This guard closes one side of a 311 mm long linear axis against fingers and workshop dust, and carries no load beyond handling. Taking the body's underside, centreline and motor end as datum, it stands on a ledge 29 mm up that runs from 30.5 to 40 mm out, with M3 threads 34.5 mm out and 20 mm from each end, and it ends flush with end plates 40 mm out and 51 mm high. Inside, a carriage runs the full length, 29.5 mm out up to a height of 47.5 mm; its upright wing rises past the guard 25 mm out, and its head passes over the guard at 52 mm, while a grease nozzle of 10 mm must get in at 165 mm, 37.5 mm up; 150 are needed a year.

The guard has one section from end to end, so it is extruded in 6063-T6, sawn and drilled.

It is a C open toward the carriage. The side wall is 1.5 mm thick and the two flanges 1.8 mm. The lower flange covers the ledge and stops 30.5 mm out, 1 mm from the carriage. The upper flange reaches in to 26 mm, which leaves 1 mm beside the moving wing and keeps the slot narrow. Its top is 1 mm under the carriage's head.

The M3 screws sit on the lower flange, inside the C. A 6 mm hole above each, in the upper flange, lets the 5.5 mm head and the key through, so no screw shows on the side. A 13 mm port in the wall admits the grease nozzle and takes a rubber plug. A shallow V-groove runs along the outside.

CAD program (build123d, mm):

```python
"""Z far side cover.

x runs toward the motor end, which lies at x = 155.5, and is 0 at the middle of the length;
y is measured from the body's centreline, z up from its underside.
"""

import math
from types import SimpleNamespace as Sizes
from build123d import *

PITCH = {3: 0.5, 4: 0.7, 5: 0.8, 6: 1.0}  # ISO 261 coarse
CLEARANCE = {3: 3.4, 4: 4.5, 5: 5.5, 6: 6.6, 8: 9.0}  # ISO 273 medium
COUNTERBORE = {3: 6.0, 4: 8.0, 5: 9.5, 6: 11.0}
DOWEL_SLOT = Sizes(longer=2, wider=0.02)  # than its dowel, which it stops from turning about the other one
RUN_OUT = 3  # pitches of drilled hole under a blind thread
LEAD_IN = 0.5
INSIDE_R = 5.5  # milled inside corners
DIE_R = 0.5  # corners of extrusions
GREASE_NIPPLE_D = 6  # thread, major diameter
GREASE_NIPPLE_DEEP = 5.5  # length of the thread
NIPPLE_M6 = Sizes(name="Grease nipple M6", thread=GREASE_NIPPLE_D, stud=GREASE_NIPPLE_DEEP, port=7.5)  # DIN 71412 A
ELBOW_M3 = Sizes(name="Elbow grease nipple", thread=3, stud=3.5, port=5, body=(4, 4, 5), at=3, head=3.5, length=7.5)  # it swivels on its stud
GUIDE_20 = Sizes(
    name="20, standard", load=17.8, rail_w=20, rail_h=17.5, waist=14.6, pitch=60, screw=5, hole=6, head=9.5, sink=8.5,
    height=30, gap=4.6, width=44, length=77.5, steel=50.5, holes=(36, 32), deep=6, ports=(0,), port_z=23.5, nipple=NIPPLE_M6, grams=300, grams_mm=2.21)
GUIDE_15 = Sizes(
    name="miniature 15, standard", load=4.61, rail_w=15, rail_h=10, waist=12.6, pitch=40, screw=3, hole=3.5, head=6, sink=4.5,
    height=16, gap=4, width=32, length=42.1, steel=26.7, holes=(20, 25), deep=4, ports=(-11.5, 11.5), port_z=9, nipple=ELBOW_M3, grams=59, grams_mm=1.06)
SCREW_20 = Sizes(
    d=20, lead=20, load=11.1, end=12, grams_mm=2.15, nut_d=39, nut_l=52, flange_d=62, flange_t=10, flats=41, circle=50, bolt=5,
    nut_grams=382, fixed="7002", floating="6002", spacer=(20, 6), lock_nut=(25, 22))
SCREW_16 = Sizes(
    d=16, lead=20, load=5.4, end=10, grams_mm=1.37, nut_d=28, nut_l=40, flange_d=48, flange_t=10, flats=32, circle=38, bolt=4,
    nut_grams=180, fixed="7001", floating="6000", spacer=(17, 5), lock_nut=(22, 19))
SCREW_12 = Sizes(
    d=12, lead=10, load=3.8, end=8, grams_mm=0.76, nut_d=24, nut_l=34, flange_d=40, flange_t=8, flats=30, circle=32, bolt=4,
    nut_grams=120, fixed="7000", floating="608", spacer=(14, 5), lock_nut=(18, 16))
MOTOR_80 = Sizes(
    frame=80, watts=750, torque=2.39, amps=4.7, brake=2.5, grams=2800, flange=80, flange_t=7, body=72, length=162,
    cap=(40, 32), spigot=70, circle=90, bolt=6, shaft=(19, 35))
MOTOR_60 = Sizes(
    frame=60, watts=400, torque=1.27, amps=2.6, brake=1.3, grams=1500, flange=63, flange_t=7, body=63, length=124,
    cap=(36, 30), spigot=50, circle=70, bolt=5, shaft=(14, 30))
COUPLING_44 = Sizes(d=44, hub=17, discs=4, bolt=(4, 14), bolt_at=15, seat=4.5, grams=140)
COUPLING_32 = Sizes(d=32, hub=12, discs=3, bolt=(3, 10), bolt_at=11, seat=3.5, grams=55)
PORT = Sizes(d=13, head=(15.5, 1), tight=0.3, long=6, short=3.5)  # holes for a grease gun's 10 mm push-on nozzle or a key, and their rubber plugs
NUT_DUCT = Sizes(at=6, above=4.5, d=2.5)  # on Y and Z, from a nipple on the nut bracket to the oil hole in the nut's body
BUFFER_16 = Sizes(d=16, stud=5, length=20, post=10)
BUFFER_12 = Sizes(d=12, stud=4, length=15, post=10)
BUFFER_10 = Sizes(d=10, stud=3, length=12, post=15)
SEAM = 29  # between base and side cover
LEDGE_W = 9.5
LEDGE_HOLE = 5.5  # screws in the ledge, from the outside
COVER_WALL, COVER_FLANGE, COVER_BEAD = 1.5, 1.8, (8, 3.6)  # side covers
GAP = 1  # round the slider's wings
X_STRIP_SCREWS = (13, 68)  # into the side covers: from the end, from the middle
X_FLAG = Sizes(width=58, holes=48, step=6.5, plate=38, tongue=50.5, tongue_w=10)
X_LIMIT_FLAG = Sizes(**vars(X_FLAG) | {"tongue_w": 30})  # on the far side
FLAG = Sizes(width=28, holes=16, step=6.5, plate=13, tongue=22, tongue_w=24)
X = Sizes(
    name="X", length=1082, width=170, height=70, groove=38.5, axis=41, motor=MOTOR_80, drive_t=10, idle_t=15,
    cover_screws=[18 + 245 * k for k in range(5)], strip=(25, 10, 148), strip_screw=5, flag=X_LIMIT_FLAG, flag_z=89,
    slider_at=-605, slider_l=162, wing=57, wing_t=6, head=73, top=95, cap_l=39, cap_z=87,
    travel=(-336, 414), home=1, screw=SCREW_20, shoulder=-70, coupling=COUPLING_44,
    guide=GUIDE_20, rails=(-52, 52), rail_l=970, rail_at=-566, rail_bolt=18, seat=10, blocks=81, block_bolt=12,
    floor=2.5, rib=41.5, end_screw=56, end_dowel=47, port_at=-8.5, lip=(4, 4),
    deck=52, tunnel=(21, 61.5), hump=(26, 65), table=(6, 81, 152), table_dowel=(5, 0, 152),
    nut_side=-1, bracket_t=10, bracket=[(28, 18), (28, 41, INSIDE_R), (73, 41), (73, 58), (36, 58, INSIDE_R), (28, 64)],
    bracket_bolt=(5, 20), bracket_screws=[(37, 46), (48, 46)], bearing_cap=(50, 40), cap_screws=(4, 39, 28),
    buffer=BUFFER_16, drive_buffer=(34.5, 46), idle_buffer=(62, 49.5))
Y = Sizes(
    name="Y", length=554, width=106, height=55, groove=48, axis=35, motor=MOTOR_60, drive_t=19, idle_t=14,
    cover_screws=[20, 277, 534], strip=(0, 14, 98), strip_screw=7, flag=FLAG, flag_z=60.5,
    slider_at=-94, slider_l=102, wing=30, wing_t=4, head=56, top=65, cap_l=19, cap_z=60.5,
    travel=(-338, 12), home=1, screw=SCREW_16, shoulder=0, coupling=COUPLING_32,
    guide=GUIDE_15, rails=(-26.5, 26.5), rail_l=496, rail_at=-257, rail_bolt=10, seat=6, blocks=54, block_bolt=12,
    floor=3, rib=18.5, end_screw=44, end_dowel=37.5, port_at=-375, lip=(2, 2),
    deck=36, tunnel=(8.5, 44), hump=(20, 48), table=(4, 92, 96), table_dowel=(4, 66, 96),
    nut_side=-1, bracket_t=30, bracket=[(40, 18), (40, 52)],
    bracket_bolt=(5, 20), bracket_screws=[(30, 29)], bearing_cap=(44, 33), cap_screws=(3, 34, 23),
    buffer=BUFFER_12, drive_buffer=(30, 30), idle_buffer=(32, 43))
Z = Sizes(
    name="Z", length=311, width=80, height=51, groove=46, axis=33, motor=MOTOR_60, drive_t=19, idle_t=14,
    cover_screws=[20, 291], strip=(0, 14, 72), strip_screw=7, flag=FLAG, flag_z=56.5,
    slider_at=-156, slider_l=86, wing=21, wing_t=4, head=52, top=61, cap_l=19, cap_z=56.5,
    travel=(-95, 55), home=-1, screw=SCREW_12, shoulder=0, coupling=COUPLING_32,
    guide=GUIDE_15, rails=(0,), rail_l=264, rail_at=-176, rail_bolt=10, seat=6, blocks=43, block_bolt=12,
    floor=3, rib=20, end_screw=31, end_dowel=23.5, port_at=-165, lip=(4, 2),
    deck=47.5, tunnel=(7.5, 41), hump=None, table=(4, 50, 64), table_dowel=(4, 0, 64),
    nut_side=1, bracket_t=26, bracket=[(8, 18), (14, 21, INSIDE_R), (29, 21), (29, 48)],
    bracket_bolt=(3, 12), bracket_screws=[(24.5, 26), (24.5, 43)], bearing_cap=(40, 30), cap_screws=(3, 32, 20),
    buffer=BUFFER_10, drive_buffer=(25.5, 34.5), idle_buffer=(25, 34.5))
BEAM = Sizes(face=4, t=32, height=121, top=16.5, slope_from=92, y=(-85, 645), front=7, wall=3.5, floor=9, webs=(57, 87), bead=(70, 7, 3.5))
ARM_Z, ARM_START = 170, 126  # middle of the Y module, drive end of its base
ARM_SLIDER = ARM_START - Y.slider_at
ARM_FACE = BEAM.face + Y.top
CROSS_PLATE = Sizes(length=118, t=17, flange=5, pad=82, pocket=(50, 72, 13), notch=52)
COLUMN_X = ARM_FACE + CROSS_PLATE.t + Z.top
X.at = Pos(-X.slider_at, 0, 0)
Y.at = Plane((BEAM.face, ARM_START, ARM_Z), x_dir=(0, -1, 0), z_dir=(1, 0, 0)).location
Z.at = Plane((COLUMN_X, ARM_SLIDER, ARM_Z - Z.slider_at), x_dir=(0, 0, 1), z_dir=(-1, 0, 0)).location
X.fixed, X.moving = "frame", "x carriage"
Y.fixed, Y.moving = "x carriage", "y carriage"
Z.fixed, Z.moving = "z column", "y carriage"  # Z hangs by its slider, and its body travels
DOWN = (Align.CENTER, Align.CENTER, Align.MAX)
WAYS = {"+X": (1, 0, 0), "-X": (-1, 0, 0), "+Y": (0, 1, 0), "-Y": (0, -1, 0), "+Z": (0, 0, 1), "-Z": (0, 0, -1)}
BOTH = (-1, 1)


def profile(corners, plane=Plane.XY):
    """The sketch of an outline whose corners are (x, y) or (x, y, radius)."""
    with BuildSketch(plane) as sketch:
        with BuildLine():
            Polyline(*[c[:2] for c in corners], close=True)
        make_face()
        for radius in sorted({c[2] for c in corners if len(c) > 2}):
            spots = [c[:2] for c in corners if c[2:] == (radius,)]
            fillet([v for v in sketch.vertices() if any(math.dist(s, (v.X, v.Y)) < 1e-6 for s in spots)], radius)
    return sketch.sketch


def rounded(corners, radius):
    return [c if len(c) > 2 else (*c, radius) for c in corners]


def pairs(spots, z):
    return [(side * x, y, z) for side in BOTH for x, y in spots]


def holes(kind, d, depth, face, at, through=False, head=0, sink=0, slot=False):
    """Like holes whose mouths lie at the given points of a face. kind: drill, tap, ream, mill (a recess) or bore (an H7 seat)."""
    return Sizes(kind=kind, d=d, depth=depth, face=face, at=at, through=through, head=head, sink=sink, slot=slot)


def dowel_slot(h):
    """The outline to which the second of two dowel holes is drawn out, in line with the first."""
    (first, _, _), (x, y, _) = h.at
    width, length = h.d + DOWEL_SLOT.wider, h.d + DOWEL_SLOT.longer
    return Sizes(centre=(x, y), width=width, length=length, turn=90 if first == x else 0)


def clearance(size, depth, face, at, grip=None):
    """Through holes for screws, counterbored where they are to leave a grip under the head."""
    return holes("drill", CLEARANCE[size], depth, face, at, True, *((COUNTERBORE[size], depth - grip) if grip else ()))


def cut_holes(table):
    """Cuts a table of holes into the part that is being built."""
    for h in table.values():
        with Locations(*[Plane(p, z_dir=WAYS[h.face]).location for p in h.at]):
            Cylinder(h.d / 2, h.depth, align=DOWN, mode=Mode.SUBTRACT)
            if h.head:
                Cylinder(h.head / 2, h.sink, align=DOWN, mode=Mode.SUBTRACT)
            if h.kind == "tap" and not h.through:
                Cylinder((h.d - PITCH[h.d]) / 2, h.depth + RUN_OUT * PITCH[h.d], align=DOWN, mode=Mode.SUBTRACT)
            if h.kind == "bore":
                Cone(h.d / 2, h.d / 2 + LEAD_IN, LEAD_IN, align=DOWN, mode=Mode.SUBTRACT)
        if h.slot:
            slot = dowel_slot(h)
            with BuildSketch(Plane.XY.offset(h.at[1][2])) as outline:
                with Locations(slot.centre):
                    SlotOverall(slot.length, slot.width, rotation=slot.turn)
            extrude(outline.sketch, h.depth, dir=-Vector(WAYS[h.face]), mode=Mode.SUBTRACT)


def side_cover_section(m):
    out, inner, opening = m.width / 2, m.width / 2 - COVER_WALL, m.wing + m.wing_t + GAP
    groove = [(out, m.groove - 0.8), (out - 0.4, m.groove), (out, m.groove + 0.8)]
    wide, thick = COVER_BEAD  # on X, it takes the threads of the clamp strips' screws
    tip = [(opening, m.height - thick), (opening + wide, m.height - thick), (opening + wide + 2, m.height - COVER_FLANGE)] if m is X else [(opening, m.height - COVER_FLANGE)]
    inside = [(opening, m.height), *tip, (inner, m.height - COVER_FLANGE),
              (inner, SEAM + COVER_FLANGE), (out - LEDGE_W, SEAM + COVER_FLANGE), (out - LEDGE_W, SEAM)]
    return [(out, SEAM, 1), *groove, (out, m.height, 1.5), *rounded(inside, DIE_R)]


def side_cover_holes(m, far):
    spots = [(m.length / 2 - x, m.width / 2 - LEDGE_HOLE) for x in m.cover_screws]
    table = {"key holes": holes("drill", COUNTERBORE[3], COVER_FLANGE, "+Z", [(*p, m.height) for p in spots], True),
             "screw holes": clearance(3, COVER_FLANGE, "+Z", [(*p, SEAM + COVER_FLANGE) for p in spots])}
    if m is X:
        table["clamp strip screws"] = holes("tap", 3, COVER_BEAD[1], "+Z", pairs([(m.length / 2 - X_STRIP_SCREWS[0], X_STRIP_SCREWS[1])], m.height), True)
    if far:  # on X for the key of the coupling's screw, on Y and Z for greasing the ball nut
        z = m.axis + (m.coupling.bolt_at if m is X else NUT_DUCT.above)
        table["port"] = holes("drill", PORT.d, COVER_WALL, "+Y", [(m.length / 2 + m.port_at, m.width / 2, z)], True)
    return table


m = Z
far = True
mirrored = False

with BuildPart() as part:
    extrude(profile(side_cover_section(m), Plane.YZ), m.length / 2, both=True)
    cut_holes(side_cover_holes(m, far))
    if mirrored:
        mirror(about=Plane.XZ, mode=Mode.REPLACE)

result = part.part
```
